A worm that turns one axis of a pool robot needs a carrier with a bearing on each side of its mesh; 60 a year. Take the middle of the mesh as zero. The worm is 14 mm over its thread. Its free bearing, 6 × 13 × 5 mm, lies from −17 to −12 mm. The thrust bearing, 8 × 19 × 6 mm, starts at +17 mm. A motor block meets the carrier at +20.5 mm, takes the rest of that bearing, and offers four M2 threads on a 16.4 mm square.

The largest wheel, 42.4 mm in diameter and 9 mm wide, has its centre 26 mm from the worm's axis. The mesh pushes the worm along with 410 N and away from the wheel with about 150 N. Grease should stay at the teeth. The flat of the surrounding housing runs 11 mm from the worm's axis.

Two bearings on one line call for a turned part, with both seats bored in one chucking from the motor's end. A 15 mm bore between them lets the 14 mm worm pass. The step behind the thrust bearing takes the 410 N toward the free end, and the free bearing carries no thrust.

The body is a 19 mm tube of 6061 with 2 mm walls, and a 21.6 mm square flange, 4.5 mm thick, takes the M2 screws. The flange reaches 21.6 / 2 = 10.8 mm from the axis, which leaves 0.2 mm to the housing's flat. A 22 mm square would reach 11 mm and have no gap: milled slightly over size, it would bear there and push the worm out of line.

A window is milled on the wheel's side, down to 4 mm from the axis. The wheel's rim comes to 26 − 21.2 = 4.8 mm, so 0.8 mm remains. What is left below is a trough that holds the grease. At the window's end the wheel is still only 8.9 mm off the axis, where the round body would touch at 9.5 mm, so a flat at 8 mm runs on over the free bearing.

The model, in build123d:

```python
"""Worm cage. Bears the worm on both sides of the wheel, which comes in from +x; the trough holds the mesh's grease."""

from build123d import *

CLEAR = {2: 2.2, 2.5: 2.9, 3: 3.4}
LEAD_IN = 0.3
B6800 = (10, 19, 5, 12.9)
B686 = (6, 13, 5, 8.2)
B698 = (8, 19, 6, 11.5)
B6804 = (20, 32, 7, 23.8)
BOND = 0.03
SEAT_6800, SEAT_686, SEAT_698, SEAT_6804 = (size[1] + BOND for size in (B6800, B686, B698, B6804))
FREE_BEARING, FIXED_BEARING = -17, 17  # a 686 that floats, and a 698 that takes the thrust
CAGE_D = 19
CAGE_BORE = 15
CAGE_LIP = 11
CAGE_TIP = FREE_BEARING - 1
CAGE_BEVEL = 2.5
CAGE_FLANGE = 16
CAGE_PITCH = 16.4
CAGE_WINDOW, CAGE_TROUGH, CAGE_FLAT = -12.5, 4, 8  # where the wheel's window begins, its floor, and the flat over the free bearing
BLOCK_X = 20.5
CAGE_SQUARE = 21.6  # the flange stays 0.2 mm clear of the housing's flat
DOWN = (Align.CENTER, Align.CENTER, Align.MAX)
UP = (Align.CENTER, Align.CENTER, Align.MIN)
CAGE_SCREWS = [(a * CAGE_PITCH / 2, b * CAGE_PITCH / 2) for a in (-1, 1) for b in (-1, 1)]


def drill(d, depth):
    Cylinder(d / 2, depth, align=DOWN, mode=Mode.SUBTRACT)


def seat(d, depth, lead=LEAD_IN):
    """A bore with its lead-in."""
    drill(d, depth)
    Cone(d / 2, d / 2 + lead, lead, align=DOWN, mode=Mode.SUBTRACT)


def outline(*corners):
    """Half section of a turned piece. A corner is (diameter, z) or (diameter, z, chamfer)."""
    points, out = [Vector(c[0] / 2, c[1]) for c in corners], []
    for k, (p, c) in enumerate(zip(points, corners)):
        near = (points[k - 1], points[(k + 1) % len(points)])
        out += [p + (q - p).normalized() * c[2] for q in near] if len(c) > 2 else [p]
    with BuildSketch(Plane.XZ) as half:
        with BuildLine():
            Polyline(*out, close=True)
        make_face()
    return half.sketch


with BuildPart() as cage:
    revolve(outline((0, CAGE_TIP), (CAGE_D, CAGE_TIP, CAGE_BEVEL), (CAGE_D, CAGE_FLANGE), (0, CAGE_FLANGE)), Axis.Z)
    with Locations((0, 0, CAGE_FLANGE)):
        Box(CAGE_SQUARE, CAGE_SQUARE, BLOCK_X - CAGE_FLANGE, align=UP)
    with Locations((0, 0, BLOCK_X)):
        seat(SEAT_698, BLOCK_X - FIXED_BEARING)
        drill(CAGE_BORE, BLOCK_X - FREE_BEARING - B686[2])
        drill(SEAT_686, BLOCK_X - FREE_BEARING)
        drill(CAGE_LIP, BLOCK_X - CAGE_TIP)
        with Locations(*CAGE_SCREWS):
            drill(CLEAR[2], BLOCK_X - CAGE_FLANGE)
    for x, z in ((CAGE_TROUGH, CAGE_WINDOW), (CAGE_FLAT, CAGE_TIP)):
        with Locations((x, 0, z)):
            Box(CAGE_D, CAGE_D, CAGE_FLANGE - z, align=(Align.MIN, Align.CENTER, Align.MIN), mode=Mode.SUBTRACT)

result = cage.part
```
